Foot and housing of a small robot's first joint. Datum: the joint's axis and the mounting face; x forward, in mm.

- Below: a plate with M8 threads at (±60, ±60) and 6 mm pins at (44, ±60); the one at y = 60 is a diamond pin, so that their pitch may stray.
- Drive, lowered in from above: an 84 mm spigot under a flange 107 across and 8 thick, whose top lies at z = 180. Eight M5 screws on a 96 mm circle. The motor, 79 across its corners, hangs to z = 52.
- Above: an arm turns at z = 182. Its elbow, 122 across, passes at 200 mm radius and z = 172, up to 145° each way.
- Rear: a connector plate, 120 wide, z 18 to 170, with M4 screws at y ±55, z 26 and 162. A vertical M32 × 1.5 cable gland at x = -103, with a cable clamp's two M4 screws at (-121, ±22).
- Loads: 98 N m of twist; 150 N upward at 400 mm.
- 200 a year.

This is a deep hollow housing with a few accurate faces. It is sand-cast in A356 round one core, then machined; from solid, most of the block would become chips.

A round column carries the drive. Its walls are about 8 to 10 mm thick, and the core leaves it open below. The 84 mm bore centres the spigot and is wide enough for the motor to pass with 2.5 mm a side. The M5 threads are 16 mm long because they are in aluminium.

A box behind the column holds the cabling. It ends at x = -130, and its top stays at 176 mm, under the turning arm. Its open rear is faced for the connector plate.

The foot is about 140 mm square. Shallow recesses, 72 mm wide and 4 mm high, leave it standing on its corners, where the screws are, and let air in. Tipping pulls each screw of a pair with 60 / (2 × 0.12) = 250 N. Two M8 threads on top take lifting eyes. Both are 110 mm behind the axis, so a robot hung from them alone would tip: a third sling must hold the arm. The eyes must come out before the arm is driven, as they stand higher than its underside at z = 182.

The part in CadQuery (millimetres):

```python
"""Base."""

import math
import cadquery as cq

COARSE = {3: 0.5, 4: 0.7, 5: 0.8, 6: 1.0, 8: 1.25}  # ISO 261 pitches
CLEAR = {3: 3.4, 4: 4.5, 5: 5.5, 6: 6.6, 8: 9}  # ISO 273 clearance holes
UP = (0, 0, 1)
DOWN = (0, 0, -1)


def polar(r, angle, x=0, y=0):
    return (x + r * math.cos(math.radians(angle)), y + r * math.sin(math.radians(angle)))


def bolt_circle(d, count, start=0, x=0):
    return [polar(d / 2, start + 360 * k / count, x) for k in range(count)]


def grid(xs, ys):
    return [(x, y) for x in xs for y in ys]


def both(v):
    return (-v, v)


def top(z):
    return cq.Plane((0, 0, z), (1, 0, 0), UP)


def under(z):
    return cq.Plane((0, 0, z), (1, 0, 0), DOWN)


def end_face(x, way):
    """An upright face at x that looks along `way`; its second coordinate is z."""
    return cq.Plane((x, 0, 0), (0, way, 0), (way, 0, 0))


def holes(face, spots, d, depth):
    """Like holes that enter the plane `face` at `spots` and run `depth` against its normal."""
    return cq.Workplane(face).pushPoints(spots).circle(d / 2).extrude(-depth)


def turned(profile):
    """Revolves an outline of (diameter, z) about the upright axis."""
    return (
        cq.Workplane("XZ")
        .polyline([(d / 2, z) for d, z in profile])
        .close()
        .revolve(360, (0, 0, 0), (0, 1, 0))
    )


def block(xs, ys, zs):
    """A block between two x, two y and two z."""
    return (
        cq.Workplane("XY")
        .box(xs[1] - xs[0], ys[1] - ys[0], zs[1] - zs[0], centered=False)
        .translate((xs[0], ys[0], zs[0]))
    )


def rounded(width, height, r):
    return cq.Sketch().rect(width, height).vertices().fillet(r)


def drafted(xs, ys, z0, z1, r, angle=1.5):
    """A block that has its sizes at z0 and narrows toward z1."""
    return (
        cq.Workplane(top(z0) if z1 > z0 else under(z0))
        .placeSketch(rounded(xs[1] - xs[0], ys[1] - ys[0], r))
        .extrude(abs(z1 - z0), taper=angle)
        .translate((sum(xs) / 2, sum(ys) / 2, 0))
    )


BASE_TOP = 180
SHOULDER_R = 64
FOOT, FOOT_T, FOOT_BOLTS, FOOT_DOWELS, VENT_W, VENT_H = 140, 16, grid(both(60), both(60)), grid([44], both(60)), 72, 4
BOX_REAR, BOX_FRONT, BOX_HALF, BOX_TOP, BASE_GLAND_X, EYE_Y = -130, -70, 63, 176, -103, 42
GLAND_D = 32
STOCK = 2  # left on cast faces that are machined
J1_FLANGE, J1_PCD, J1_BOLTS = 107, 96, 8
ADAPTER_T = 8
ADAPTER_PILOT = 84
DOWEL_SLIP = 6.02
BASE_DECK, BOX_ROOM, BOX_ROOM_Z, FOOT_DATUM = 156, 50, (24, 166), 68
REAR, BOX_ROOF = end_face(BOX_REAR, -1), BOX_TOP - BOX_ROOM_Z[1]


def base_form():
    """The outside of the base as it leaves the sand."""
    behind = [(BOX_REAR - STOCK - 3, 0), (BOX_REAR - STOCK + 0.3, BASE_TOP), (BOX_REAR - 30, BASE_TOP), (BOX_REAR - 30, 0)]
    box = (
        drafted((BOX_REAR - 20, BOX_FRONT), both(BOX_HALF), FOOT_T, BOX_TOP - 2, 10, 1)
        .faces(">Z")
        .edges()
        .fillet(4)
        .cut(cq.Workplane("XZ").polyline(behind).close().extrude(80, both=True))
    )
    form = (
        drafted(both(FOOT / 2), both(FOOT / 2), FOOT_T, -STOCK, 8)
        .union(turned([(0, FOOT_T), (139, FOOT_T), (136, FOOT_T + 3), (2 * SHOULDER_R, BASE_TOP + STOCK), (0, BASE_TOP + STOCK)]))
        .union(drafted((-90, 0), both(50), FOOT_T, BOX_TOP - 4, 8, 1))
        .union(box)
        .union(drafted((-126, -84), both(BOX_HALF + 4), FOOT_T, 95, 5, 1))  # pads for the rating plates
        .union(drafted((-126, -78), both(26), BOX_TOP - 6, BOX_TOP + STOCK, 6))  # seat of the strain relief
    )
    for y in both(EYE_Y):
        form = form.union(drafted((-122, -80), (y - 10, y + 10), BOX_TOP - 6, BOX_TOP, 6))  # pads for the lifting eyes
    return form


def base_room():
    """The hollow of column and box, open below, above and behind."""
    low, high = -STOCK - 1, BASE_TOP + STOCK + 1
    column = turned([(0, low), (118, low), (118, FOOT_T), (113, BASE_DECK - 4), (106, BASE_DECK), (78, BASE_DECK), (78, high), (0, high)])

    def tunnel(half, height, x):
        return (
            cq.Workplane("YZ", origin=(x, 0, sum(BOX_ROOM_Z) / 2))
            .placeSketch(rounded(2 * half, height, 6))
            .extrude(BOX_REAR - 8 - x)
        )

    height = BOX_ROOM_Z[1] - BOX_ROOM_Z[0]
    box = tunnel(BOX_ROOM, height, BOX_FRONT - 10).faces(">X").edges().fillet(4)
    return column.union(box).union(tunnel(40, height - 30, -20))


def make_base():
    ledge, seat = BASE_TOP - ADAPTER_T, J1_FLANGE + 0.6
    return (
        base_form()
        .cut(base_room())
        .intersect(block((BOX_REAR, FOOT), both(FOOT), (0, BASE_TOP)))
        .cut(block((BOX_REAR, BOX_FRONT - 4), both(30), (BOX_TOP, BASE_TOP)))
        .cut(block((FOOT_DATUM, FOOT), both(FOOT), (0, FOOT_T + 2)))
        # the foot stands on its corners, and air passes between them
        .cut(block(both(FOOT / 2), both(VENT_W / 2), (0, VENT_H)))
        .cut(block(both(VENT_W / 2), both(FOOT / 2), (0, VENT_H)))
        .cut(turned([(0, BASE_DECK), (ADAPTER_PILOT, BASE_DECK), (ADAPTER_PILOT, ledge - 0.5), (ADAPTER_PILOT + 1, ledge), (seat, ledge), (seat, BASE_TOP), (0, BASE_TOP)]))
        # foot: screws, their spot faces, dowels
        .cut(holes(under(0), FOOT_BOLTS, CLEAR[8], FOOT_T))
        .cut(holes(top(FOOT_T), FOOT_BOLTS, 17, 1.5))
        .cut(holes(under(0), FOOT_DOWELS, DOWEL_SLIP, 10))
        # reducer flange
        .cut(holes(top(ledge), bolt_circle(J1_PCD, J1_BOLTS), 5, 17))
        # roof of the box: gland, strain relief, lifting eyes
        .cut(holes(top(BOX_TOP), [(BASE_GLAND_X, 0)], GLAND_D, BOX_ROOF))
        .cut(holes(top(BOX_TOP), grid([-121], both(22)), CLEAR[4], BOX_ROOF))
        .cut(holes(top(BOX_TOP), grid([-110], both(EYE_Y)), 8, 12))
        # rear cover: blind tapped holes, drilled three pitches deeper than their thread
        .cut(holes(REAR, grid(both(55), (26, 162)), 4, 9 + 3 * COARSE[4]))
    )


result = make_base()
```
